A small spring keeps a ratchet pawl pressed into its teeth in a hand-held cable cutter.

- The pawl turns on a pin in the handle. Round that pin it has a hub of 7 mm diameter, 3.2 mm high, in a step whose straight side wall lies 4.45 mm from the pin's axis.
- The handle's inner back face lies 13.7 mm from the same axis.
- The spring acts between that face and the step's wall.
- In a stroke the pawl turns up to 44° against the handle, against the spring.
- At the start it must press the teeth, 22 mm from the pin, with at least 0.5 N. More only makes the return click harder.
- Knocks and drops must not unseat it.
- It works in oil and dust; 30,000 a year.

The hub invites a torsion spring, which needs no room beyond the step. Spring steel wire of 0.7 mm, wound 3⅛ turns at 4.1 mm mean radius, clears the 7 mm hub by 0.25 mm all round and stacks to 2.95 mm, inside its 3.2 mm. That is as fitted; the pawl's 44° tighten the coil and leave 0.1 mm round the hub.

It is fitted 40° wound up, and the program draws it so. It must therefore be coiled to 1,085°, just over 3 turns, at 4.25 mm mean radius; coiled as drawn, it would not press the teeth at the start. At about 28 N·mm per radian the 40° give 19.5 N·mm, or 0.9 N at the teeth. With the pawl's 44° added it reaches 41 N·mm and a bending stress of about 1,200 MPa, which thin spring wire carries.

The long leg is 14.2 mm, enough to reach the handle's back. The short one lies along the step's wall, where a knock could make it ride up over the edge. Its end is therefore hooked down by 1.9 mm. The spring is coiled and bent from wire, then blackened.

The part in CadQuery (millimetres):

```python
"""Feed spring, drawn as fitted, 40° wound up.

Free, it has 1,085° of wrap at 4.25 mm mean radius.
"""

import math

import cadquery as cq

FEED_WIRE = 0.7
FEED_COIL_R = 4.1
FEED_PITCH = 0.72
FEED_WRAP = 3 * 360 + 45
FEED_LEGS = (14.2, 3.5, 1.4)
FEED_HOOK, FEED_HOOK_R = 60, 1.4  # the short leg's end turns down along the pawl's step, so that it can't ride over it


def feed_spring_path():
    """From the tip of the leg on the handle's back, round the hub, to the hooked leg on the pawl's step."""
    coil = cq.Wire.makeHelix(FEED_PITCH, FEED_PITCH * FEED_WRAP / 360, FEED_COIL_R).Edges()[0]
    straight = cq.Edge.makeLine(cq.Vector(FEED_COIL_R, -FEED_LEGS[0], 0), coil.startPoint())
    wrap, hook = math.radians(FEED_WRAP), math.radians(FEED_HOOK)
    leg_plane = cq.Plane(
        origin=coil.endPoint(),
        xDir=(-math.sin(wrap), math.cos(wrap), 0),
        normal=(math.cos(wrap), math.sin(wrap), 0),
    )
    leg = (
        cq.Workplane(leg_plane)
        .hLine(FEED_LEGS[1])
        .tangentArcPoint((FEED_HOOK_R * math.sin(hook), -FEED_HOOK_R * (1 - math.cos(hook))))
        .polarLine(FEED_LEGS[2], -FEED_HOOK)
        .wire()
    )
    return cq.Wire.assembleEdges([straight, coil, *leg.val().Edges()])


path = feed_spring_path()
d = FEED_WIRE

result = (
    cq.Workplane("ZX", origin=(FEED_COIL_R, -FEED_LEGS[0], 0))
    .circle(d / 2)
    .sweep(path, transition="transformed")
)
```
